- Job: close the left end of a blanket chest and carry a lifting handle.
- Datum: middle of the rim, on the inside face.
- Front and back: level grain, leaning out 4°, inside faces 491 mm apart at the rim and 432 at the foot, 425 lower. Each has a 3 mm seat, then eleven sockets, 12 deep, 22 wide at the floor, 8° flanks, every 38 mm down the slope from 23, full width from 8 to 20 mm outside the datum face.
- Handle: two M8 shanks at ±41 mm, 108 mm down, each with a 24 × 2 washer and a nut 9.2 high. Linen lies against the inside.
- The handle lifts 340 N, 79 mm off the outside face; its plate bears 45 mm above the shanks.
- Bottom: 3 mm screws at ±45, ±105, ±185, 10 outside datum, reaching up 20 mm.
- Indoor humidity varies. Quantity: 120 a year.

The lift tries to pull the handle's shanks out of the wall: 340 N × 79 / 45 mm is about 600 N, or 300 N on each. A 24 mm washer spreads that over 389 mm², which is 0.8 MPa on the wood.

Pine 20 mm thick is enough. Each nut sits in a 26 mm recess, 13 mm deep, so washer and nut stay below the surface and cannot catch linen. Seven millimetres of wood remain under the washer, with a 9 mm clearance hole.

The grain runs level, so the panel changes height together with level-grained front and back walls. Its leaning edges go 3 mm into their seats. The tails take only the outer 12 mm of the thickness, and the 8 mm rebate behind them closes the joint inside. They are 0.1 mm short of the socket floors, so the seat closes first.

The panel is routed, with R3 roots left by the cutter. Six 2 mm pilots, 21 mm deep, take the bottom screws.

The part in FreeCAD (millimetres):

```python
"""Left end."""

import FreeCAD as App
import Part
from FreeCAD import Vector
from math import cos, radians, tan

FOOT_DEPTH = 470
RIM = 440
LEAN, BOTTOM = 4, 15
WALL = 20
COS, TAN = cos(radians(LEAN)), tan(radians(LEAN))
WALL_H = (RIM - BOTTOM) / COS
TAIL_L, TAIL_W, TAIL_FLARE, TAIL_PLAY = 12, 22, 8, 0.1  # half-blind dovetails
SEAT = 3  # the end is let this far into the front and back, and is cramped home against that shoulder
REBATE = 8
CORNER_R = 3
BODY_TAILS = [-WALL_H / 2 + 38 * i for i in range(-5, 6)]
PILOTS = {1.6: 1.2, 3: 2, 4: 2.6}  # by the size of pin or screw


def inner(z):
    """Half the depth between front and back at a height."""
    return FOOT_DEPTH / 2 + z * TAN - WALL / COS


def seated(z):
    """Half the width of the end at a height, without its tails."""
    return inner(z) + SEAT / COS


FOOT_PILOT = 21
SCREW_OFFSETS = [FOOT_DEPTH / 2 - 50, FOOT_DEPTH / 2 - 130, 45]
END_PILOTS = [(side * x, -WALL / 2) for side in (-1, 1) for x in SCREW_OFFSETS]
HANDLE_Y = -108
POMMEL_X = 41
BOLT_HOLE = 9
NUT_SEAT = (26, 13)
POMMELS = [(-POMMEL_X, HANDLE_Y), (POMMEL_X, HANDLE_Y)]

TIP = TAIL_W / 2 - TAIL_PLAY
ROOT = TIP - TAIL_L * tan(radians(TAIL_FLARE))
TAIL = [(0, -ROOT), (TAIL_L - TAIL_PLAY, -TIP), (TAIL_L - TAIL_PLAY, TIP), (0, ROOT)]


def prism(outline, z, height):
    """A closed outline extruded upwards from z."""
    wire = Part.makePolygon([Vector(x, y, z) for x, y in outline])
    return Part.Face(wire).extrude(Vector(0, 0, height))


def tail():
    """One tail on a strip of its panel's edge."""
    half = TAIL_W / 2 + CORNER_R
    outline = [(-SEAT, -half), (0, -half), *TAIL, (0, half), (-SEAT, half), (-SEAT, -half)]
    block = prism(outline, 0, WALL - REBATE)
    roots = [
        edge for edge in block.Edges
        if all(abs(v.X) < 1e-4 and abs(abs(v.Y) - ROOT) < 1e-4 for v in edge.Vertexes)
    ]
    return block.makeFillet(CORNER_R, roots)


def tailed(panel, tails):
    """A panel with rebated dovetails along both leaning edges."""
    one = tail()
    placed = []
    for side, angle in ((-1, 180 + LEAN), (1, -LEAN)):
        edge = App.Placement(
            Vector(side * inner(RIM), 0, -WALL), App.Rotation(Vector(0, 0, 1), angle)
        )
        for y in tails:
            copy = one.copy()
            copy.Placement = edge * App.Placement(Vector(SEAT, side * y, 0), App.Rotation())
            placed.append(copy)
    return panel.multiFuse(placed).removeSplitter()


panel = prism(
    [
        (-seated(BOTTOM), BOTTOM - RIM),
        (seated(BOTTOM), BOTTOM - RIM),
        (seated(RIM), 0),
        (-seated(RIM), 0),
        (-seated(BOTTOM), BOTTOM - RIM),
    ],
    -WALL,
    WALL,
)

holes = [
    Part.makeCylinder(PILOTS[3] / 2, FOOT_PILOT, Vector(x, BOTTOM - RIM, z), Vector(0, 1, 0))
    for x, z in END_PILOTS
]

seat_d, seat_depth = NUT_SEAT
for x, y in POMMELS:
    bolt = Part.makeCylinder(BOLT_HOLE / 2, WALL + 2, Vector(x, y, -WALL - 1))
    nut = Part.makeCylinder(seat_d / 2, seat_depth + 1, Vector(x, y, -seat_depth))
    holes.append(bolt.fuse(nut))

result = tailed(panel, BODY_TAILS)
for hole in holes:
    result = result.cut(hole)

Part.show(result)
```
